- Seven of these close the angled corners of a drone's electronics bay: 840 a year.
- Datum: middle of the panel's foot.
- Below: a floor plate 2 mm thick, with one slot 15.6 x 2.2 mm, round-ended, centred under the panel.
- Above: a roof plate, 46 mm over the floor, which is removed for service.
- Neighbouring panels meet at corners 45.5 mm apart along the foot. On three of the seven, an arm's socket stands beyond one corner in place of a panel. The seams are filled with sealant.
- Behind: a nylon frame gives a flat land round a 28 x 37 mm opening.
- Loads: handling only.
- Outside there is pesticide mist and sun; inside, live wiring.

This is a flat wall with almost no load that has to insulate and resist spray. I rout it from 2 mm phenolic laminate, which fits the 2.2 mm slot.

The panel is 46 mm high, to fill the space between the plates, and 44.6 mm long. That leaves about 1 mm at each seam for sealant and for scatter in the bonding.

One tab, 14 mm wide, sets its place on the floor. It is 1.8 mm long, so it ends 0.2 mm short of the floor's underside and nothing sticks out below. Its tip has 0.5 mm lead-ins. A router leaves a radius in an inside corner, which would hold the panel off the floor, so round reliefs of 1.1 mm radius stand at both sides of the tab's root.

The land behind holds it by adhesive, so it needs no screw holes.

The model, in CadQuery:

```python
"""Corner panel, lying flat. Y is up; the origin is on one face at half height, 23 mm above the middle of the foot."""

import cadquery as cq

LEAD_IN = 0.5
PLATE_T, BODY_H = 2, 46
FACET_L = 44.6
TAB_W = 14
RELIEF_R = 1.1

foot, tip = -BODY_H / 2, 0.2 - BODY_H / 2 - PLATE_T

# plate with one tab at the foot and a round relief on each side of it
result = (
    cq.Workplane("XY")
    .moveTo(-FACET_L / 2, BODY_H / 2)
    .lineTo(FACET_L / 2, BODY_H / 2)
    .lineTo(FACET_L / 2, foot)
    .lineTo(TAB_W / 2 + 2 * RELIEF_R, foot)
    .threePointArc((TAB_W / 2 + RELIEF_R, foot + RELIEF_R), (TAB_W / 2, foot))
    .lineTo(TAB_W / 2, tip + LEAD_IN)
    .lineTo(TAB_W / 2 - LEAD_IN, tip)
    .lineTo(-TAB_W / 2 + LEAD_IN, tip)
    .lineTo(-TAB_W / 2, tip + LEAD_IN)
    .lineTo(-TAB_W / 2, foot)
    .threePointArc((-TAB_W / 2 - RELIEF_R, foot + RELIEF_R), (-TAB_W / 2 - 2 * RELIEF_R, foot))
    .lineTo(-FACET_L / 2, foot)
    .close()
    .extrude(PLATE_T)
)
```
